Each end of a motor's stator stack needs an insulator that carries the end turns: 10,000 a year. Take the stack's end face and the shaft axis as datums.

The stack has a 107 mm bore and twelve teeth 15 mm wide. Along a tooth's middle, the slots run from 55.5 to 72 mm radius. Holes of 3 mm lie at 76.5 mm radius on every tooth's middle. A needle winds 45 turns of 1.18 mm wire on each tooth and travels in a 3.8 mm lane between neighbours. Slot liners stand 2.3 mm past the stack.

The housing is 163 mm inside. Two pins in its wall reach in to 80 mm radius, and the leading insulator passes them as the wound stack goes in. A spigot, 153 mm inside, comes down to 3 mm from the stack; within it there is 16 mm of height. At the stack's other end, the winding's connection rings lie on the end turns, from 12 mm above the stack, and their tabs reach out over the teeth's outer ends. The rotor turns at 105.2 mm diameter. The winding can reach 155 °C, and the part must stay put while the wire is pulled tight.

One moulded ring serves all twelve teeth, so there is one part to place at each end before winding. PPS-GF40 takes the winding's heat and stays stiff under the pull of the wire.

The plate is 159 mm across and 2.4 mm thick, which fits under the spigot with 0.6 mm to spare. On every tooth it rises to a saddle 3.4 mm high with 0.9 mm rounded edges for the wire to bend over. Cheeks 12 mm high hold the turns in and out. The inner cheeks are 23 mm wide and leave 5.6 mm between neighbours for the needle, and they start at 53.8 mm radius, clear of the rotor.

A pocket 1.2 mm deep under each saddle leaves 2.2 mm there, close to the plate's thickness, so the moulding cools evenly. The cheeks lean by 0.6° for release. Four 3.06 mm pegs press into the 3 mm holes and hold the ring until the wire does.

CAD program (CadQuery, mm):

```python
"""Tooth insulator. Lies on one end of the stack: a plate with the teeth's outline, on each tooth a saddle for the wire and two cheeks, and pegs."""

import math

import cadquery as cq

LEAD_IN = 0.5
TEETH = 12
TOOTH_W = 15
TIP_U = 55.5
YOKE_U = 72
PEG_U, PEG_D, PEG_L, PEG_PRESS, PEGS = 76.5, 3, 3, 0.06, 4
CAP_T, CAP_SADDLE, CAP_H, CAP_D, CAP_IN_U = 2.4, 3.4, 12, 159, 53.7
CAP_IN_W, CAP_OUT_W, CAP_WALL, CAP_PLAY, CAP_POCKET = 23, 30, 1.5, 0.1, (12, 11, 1.2)
COIL_CLEAR = 0.5
HALF_SLOT = 180 / TEETH

half, near, far, lean = TOOTH_W / 2 - CAP_PLAY, TIP_U - CAP_PLAY, YOKE_U + CAP_PLAY, 0.6
cheek = YOKE_U - COIL_CLEAR
side = [(CAP_IN_U, CAP_IN_W / 2 + 0.3), (near, CAP_IN_W / 2 + 0.3), (near, half), (far + 1, half)]
finger = cq.Workplane("XY").polyline([*side, *[(u, -v) for u, v in side[::-1]]]).close().extrude(CAP_T)
saddle = (
    cq.Workplane("XY", origin=(near - 0.5, 0, CAP_T - 1))
    .box(cheek - near + 1.2, 2 * half, CAP_SADDLE - CAP_T + 1, centered=(False, True, False))
    .edges("|X and >Z")
    .fillet(0.9)
)
inner_cheek = (
    cq.Workplane("XY", origin=(near - CAP_PLAY - CAP_WALL / 2, 0, CAP_T))
    .rect(CAP_WALL, CAP_IN_W)
    .extrude(CAP_H - CAP_T, taper=lean)
)
outer_cheek = (
    cq.Workplane("XY", origin=(cheek + CAP_WALL / 2 + 0.2, 0, CAP_T))
    .rect(CAP_WALL + 0.4, CAP_OUT_W)
    .extrude(CAP_H - CAP_T, taper=lean)
)
pocket = cq.Workplane("XY", origin=((near + far) / 2, 0, 0)).box(*CAP_POCKET, centered=(True, True, False))
tooth = finger.union(inner_cheek).union(outer_cheek).union(saddle).cut(pocket)

corner = far / math.cos(math.radians(HALF_SLOT))
angles = [math.radians(HALF_SLOT * (2 * i + 1)) for i in range(TEETH)]
opening = (
    cq.Workplane("XY")
    .polyline([(corner * math.cos(a), corner * math.sin(a)) for a in angles])
    .close()
    .extrude(CAP_T)
)
cap = cq.Workplane("XY").circle(CAP_D / 2).extrude(CAP_T).cut(opening)
for i in range(TEETH):
    cap = cap.union(tooth.rotate((0, 0, 0), (0, 0, 1), i * 360 / TEETH))

pegs = (
    cq.Workplane("XY")
    .polarArray(PEG_U, 0, 360, PEGS)
    .circle((PEG_D + PEG_PRESS) / 2)
    .extrude(-PEG_L)
)
cap = cap.union(pegs).faces("<Z").edges().chamfer(LEAD_IN)

result = cap
```
